The drive of a powered ankle hangs between two frame plates and rocks by less than a degree at every step. Design the pin it hangs on; each drive has two, so 1,000 a year.

Measure outward from the side face of the aluminium drive housing. In that face is an 8 mm bore with a 0.6 mm chamfer at its mouth, and 9.9 mm deep it opens into the passage of a spinning screw, which must stay free. Outside, a PTFE-lined bush with an 18.03 mm bore lies from 0.1 to 6.1 mm. A circuit board reaches partly over it at 6.6.

Each pin carries 1.8 kN across its axis at push-off, some millions of times, and must stay fast in the housing. Rain may reach it, and the wearer feels every gram.

Two diameters do different work here. The journal is as wide as the bush, 17.99 mm, so 1.8 kN spread over 18 × 6 mm make 17 MPa; on an 8 mm journal it would be more than twice that. It is 6.1 mm long and ends level with the bush, 0.5 mm short of the board.

The shank is 8.02 mm for a press fit in the 8 mm bore and 9 mm long, which leaves 0.9 mm to the screw's passage. The load acts 3.1 mm outside the housing: 5.6 N m on a section modulus of 51 mm³ give 110 MPa at the root. A 0.6 mm fillet eases that corner, and the bore's chamfer makes room for it.

A recess of 14 × 3 mm in the outer end saves about 3.5 g. Stainless 420 is turned from both ends and hardened; then shank, root and journal are ground in one set-up, so that they run true to each other.

The part in OpenSCAD (millimetres):

```openscad
// Trunnion pin. A wide, short journal on a shank that is pressed into the drive housing.

$fn = 96;

PRESS = 0.02;
AXLE_D = 18;
AXLE_UNDER = 0.01;
TRUNNION_SEAT_D = 8;
TRUNNION_SEAT = 9;
TRUNNION_EDGE = 0.3;
TRUNNION_ROOT = 0.6;
TRUNNION_RECESS_D = 14;
TRUNNION_RECESS = 3;
HOUSING_HALF = 16.9;
TRUNNION_OUT = 23;

AXLE_RADIUS = (AXLE_D - AXLE_UNDER) / 2;
TRUNNION_JOURNAL = TRUNNION_OUT - HOUSING_HALF;
TRUNNION_SHANK = (TRUNNION_SEAT_D + PRESS) / 2;
TRUNNION_FLOOR = TRUNNION_JOURNAL - TRUNNION_RECESS;

// A quarter circle of points about centre, counterclockwise from the angle start.
function quarter(centre, r, start) =
    let (steps = $fn / 4)
    [for (i = [0:steps]) centre + r * [cos(start + 90 * i / steps), sin(start + 90 * i / steps)]];

TRUNNION_SECTION = concat(
    [[0, TRUNNION_FLOOR]],
    quarter([TRUNNION_RECESS_D / 2 - TRUNNION_ROOT, TRUNNION_FLOOR + TRUNNION_ROOT], TRUNNION_ROOT, 270),
    [
        [TRUNNION_RECESS_D / 2, TRUNNION_JOURNAL],
        [AXLE_RADIUS - TRUNNION_EDGE, TRUNNION_JOURNAL],
        [AXLE_RADIUS, TRUNNION_JOURNAL - TRUNNION_EDGE],
        [AXLE_RADIUS, 0]
    ],
    quarter([TRUNNION_SHANK + TRUNNION_ROOT, -TRUNNION_ROOT], TRUNNION_ROOT, 90),
    [
        [TRUNNION_SHANK, 0.6 - TRUNNION_SEAT],
        [TRUNNION_SHANK - 0.3, -TRUNNION_SEAT],
        [0, -TRUNNION_SEAT]
    ]
);

// A body of revolution about z from its half section of (radius, z) points.
module turned(outline) {
    rotate_extrude()
        polygon(outline);
}

turned(TRUNNION_SECTION);
```
